- Turns a dicing blade at 40,000 rpm on air bearings. 100 a year, one per saw.
- Datum: x = 0 at the blade, rear negative.
- Journals: one 30.03 mm bore from x = −315 to −45, with a radial air film of about 15 microns.
- Thrust faces at x = −39.015 and −32.985, with air jets at radius 18, inside a ring of 42.5 mm bore. Same film.
- Motor rotor: 29.5 mm outside, 20 mm bore, x = −365 to −325. It is fitted first; the shaft then enters from the front.
- Nose cap: 20.2 mm bore, x = −26 to −14.
- Blade mount: tapered bore, 12 mm at x = −10 to 10 mm at x = 6, drawn on by a left-hand M5 screw.
- A 7 mm carbon brush presses on the rear end at x = −375.
- Loads: 80 N across the blade, 70 N endwise, 0.19 N m.

An air film of 15 microns leaves no room for wear or rust, and the shaft touches down if air is lost. So it is 420 stainless, turned, hardened and ground to 30 ±0.003 mm.

A collar, 42 mm across and 6 thick, runs between the thrust faces. It sits at the front, because everything behind it has to pass the 30 mm journals. The rotor, at 29.5 mm, just does. Its seat is 20.03 mm, so it goes on hot and grips. At 40,000 rpm the collar's rim moves at 88 m/s; even as a thin ring it would see only 60 MPa.

In front, a 20 mm neck leaves 0.1 mm in the nose cap. The 1:8 taper centres the blade mount without play. At its 12 mm root, 80 N × 12 mm gives 6 MPa, so stiffness rules here, not strength.

Undercuts beside collar and rotor seat let the grinding wheel run out. Four shallow holes behind the collar and four at the rear end are deepened to balance shaft and rotor together.

The part in FreeCAD (millimetres):

```python
"""Spindle shaft. With the motor's rotor on it, it is balanced to G0.4 by deepening the trim holes in two planes, and then goes in from the nose."""

import math
import FreeCAD as App
import Part
from FreeCAD import Vector

X, Y, Z = Vector(1, 0, 0), Vector(0, 1, 0), Vector(0, 0, 1)


def tan(degrees):
    return math.tan(math.radians(degrees))


G_EIGHTH = 9.728  # pipe thread G1/8
PITCH = {3: 0.5, 4: 0.7, 5: 0.8, 6: 1, 8: 1.25, G_EIGHTH: 0.907, 10: 1.5, 12: 1.75, 20: 2.5}
CORE = {3: 2.5, 4: 3.3, 5: 4.2, 6: 5, 8: 6.8, G_EIGHTH: 8.8, 10: 8.5, 12: 10.2, 20: 17.5}
DRILL_POINT = 118
SHAFT_D = 30
SHAFT_NECK = 20
COLLAR_X = (-39, -33)
COLLAR_D = 42
SHAFT_END = -375
SHAFT_TAIL_D = 14
RUN_OUT = 2
JETS = 8
HEAD_VENT_X = -43
ROTOR_X = (-365, -325)
SPINDLE_ROTOR_BORE = 20
ROTOR_SEAT = SPINDLE_ROTOR_BORE + 0.03
TAPER = ((6, -10), (5, 6))  # radius and x at both ends
ALONG_X = App.Rotation(Y, 90)
MOUNT_SEAT = App.Placement(Vector(9, 0, 0), ALONG_X)


def crosswise(x, radius, angles):
    seat = App.Placement(Vector(x, radius, 0), App.Rotation(X, -90))
    return [App.Placement(Vector(), App.Rotation(X, angle)) * seat for angle in angles]


JET_ANGLES = [360 * (k + 0.5) / JETS for k in range(JETS)]
TRIM_HOLE = 2.5, 1.5
TRIM_SEATS = crosswise(HEAD_VENT_X, SHAFT_D / 2, JET_ANGLES[::2]) + crosswise(SHAFT_END + 4, SHAFT_TAIL_D / 2, JET_ANGLES[::2])


def outline(corners):
    """A closed face through corners (u, v) or (u, v, radius); a negative radius is a chamfer of that size."""
    spots, turns, edges = [Vector(corner[0], 0, corner[1]) for corner in corners], [], []
    for k, (spot, corner) in enumerate(zip(spots, corners)):
        if len(corner) == 2:
            turns.append([spot])
            continue
        back = (spots[k - 1] - spot).normalize()
        on = (spots[(k + 1) % len(spots)] - spot).normalize()
        radius, half = corner[2], back.getAngle(on) / 2
        if radius > 0:
            run = radius / math.tan(half)
            crown = spot + (back + on).normalize() * (radius / math.sin(half) - radius)
            turns.append([spot + back * run, crown, spot + on * run])
        else:
            turns.append([spot - back * radius, spot - on * radius])
    for k, turn in enumerate(turns):
        if (turns[k - 1][-1] - turn[0]).Length > 1e-6:
            edges.append(Part.LineSegment(turns[k - 1][-1], turn[0]).toShape())
        if len(turn) == 3:
            edges.append(Part.Arc(*turn).toShape())
        elif len(turn) == 2:
            edges.append(Part.LineSegment(*turn).toShape())
    return Part.Face(Part.Wire(edges))


def turned(profile, seat):
    """A profile of (radius, place along the axis), revolved."""
    return outline(profile).revolve(Vector(), Z, 360).transformed(seat.toMatrix())


def point(d):
    return d / 2 / tan(DRILL_POINT / 2)


def blind(seats, d, depth):
    """Holes that end in the drill's point."""
    profile = [(0, 0), (d / 2, 0), (d / 2, -depth), (0, -depth - point(d))]
    return [turned(profile, seat) for seat in seats]


def tap(seats, thread, screw):
    """Holes that are tapped two pitches past a screw of this length, and drilled two more."""
    core, tapped, drilled = CORE[thread], screw + 2 * PITCH[thread], screw + 4 * PITCH[thread]
    profile = [(0, 0), (thread / 2, 0), (thread / 2, -tapped), (core / 2, -tapped), (core / 2, -drilled), (0, -drilled - point(core))]
    return [turned(profile, seat) for seat in seats]


def run_out(radius, shoulder, way):
    """An undercut for the wheel, 0.3 deep and 2 wide with a 0.6 radius, on the seat that lies this way from a shoulder."""
    return [(radius, shoulder + way * RUN_OUT), (radius - 0.3, shoulder + way * 0.9), (radius - 0.3, shoulder, 0.6)][::-way]


r, neck, seat, tail, nose = SHAFT_D / 2, SHAFT_NECK / 2, ROTOR_SEAT / 2, SHAFT_TAIL_D / 2, TAPER[0][1] - 2
shaft = turned([
    (0, SHAFT_END), (tail, SHAFT_END, -0.5), (tail, ROTOR_X[0] - 3), (seat, ROTOR_X[0]),
    *run_out(seat, ROTOR_X[1], -1), (r, ROTOR_X[1], -1),
    *run_out(r, COLLAR_X[0], -1), (COLLAR_D / 2, COLLAR_X[0]), (COLLAR_D / 2, COLLAR_X[1]),
    *run_out(neck, COLLAR_X[1], 1), (neck, nose, -0.5),
    (TAPER[0][0], nose, 1), *TAPER, (0, TAPER[1][1]),
], App.Placement(Vector(), ALONG_X))
shaft = shaft.cut(tap([MOUNT_SEAT], 5, 12) + blind(TRIM_SEATS, *TRIM_HOLE))

result = shaft
Part.show(result)
```
